- One horizontal side of the sealing frame round a refrigerator door. It keeps warm air out and holds the door shut.
- Datum: the flat inner face of the door.
- It sits in a groove in that face, 8 mm wide at the mouth and 9 mm deep. The walls close in by 3° each and have no undercut.
- When the door is shut, the painted steel front of the cabinet is 12 mm from the datum.
- At both ends it meets an upright strip of the same section at a right angle. The uprights' centre lines are 704 mm apart.
- It must hold a flexible magnet strip, 9.6 × 3.2 mm, close to the steel.
- One side may be at -18 °C, the other at 32 °C and damp.
- It must push in by hand and come out for replacement.
- Four in each refrigerator: 400,000 a year.

A constant section suits extrusion, and a thermoplastic elastomer can be welded at the corners. The strip is therefore extruded TPE, cut at 45° at both ends and 704 mm long on its centre line.

- **Root:** the groove has no undercut to snap behind, so a hollow dart with two swept-back fins a side grips by friction. The fins measure about 9 mm across, and the walls bend each in by about 0.7 mm. They fold easily going in and resist coming out.
- **Foot:** an 18 mm wide flange covers the groove by 5 mm on each side.
- **Bellows:** thin folded walls round a hollow let the magnet move to the steel when the door is slightly out of line.
- **Magnet pocket:** it fits the strip, with 1 mm of TPE between magnet and steel.
- **Lips:** two lips reach 13.2 mm from the door. The steel stops at 12, so each is pressed down by 1.2 mm.

The model, in CadQuery:

```python
"""Cross gasket."""

import cadquery as cq

GASKET_X = 352
MAGNET = (9.6, 3.2, 7.8)


def mirrored(half):
    return [*half, *((-u, v) for u, v in half[::-1])]


DART = [(1.2, -8), (2.3, -7), (4.4, -5.8), (4.4, -5.2), (2.3, -6.1), (2.3, -5.1), (4.5, -4), (4.5, -3.4), (2.3, -4.2), (2.3, 0)]  # two swept-back fins a side, each bent in 0.7 by the walls of a groove without undercut
GASKET_OUTLINE = mirrored([*DART, (9, 0), (9, 1.2), (6.8, 1.8), (8.6, 4.2), (5.8, 7.2), (5.8, 8.6), (8.6, 12.9), (8.1, 13.2), (5.8, 9.9), (5.8, 12)])
GASKET_HOLLOWS = [mirrored([(5.2, 1.2), (7.3, 4.2), (4.8, 6.8)]), mirrored([(MAGNET[0] / 2, MAGNET[2]), (MAGNET[0] / 2, MAGNET[2] + MAGNET[1])]), mirrored([(0.8, -5.5), (1.2, -1)])]
GASKET_WIDE = 2 * GASKET_X
length = GASKET_WIDE

profile = cq.Workplane("YZ").polyline(GASKET_OUTLINE).close()
for hollow in GASKET_HOLLOWS:
    profile = profile.polyline(hollow).close()

mitre = (
    cq.Workplane("XY", origin=(0, 0, -10))
    .polyline(mirrored([(length / 2 - 10, -10), (length / 2 + 10, 10)]))
    .close()
    .extrude(30)
)

result = profile.extrude(length, both=True).intersect(mitre)
```
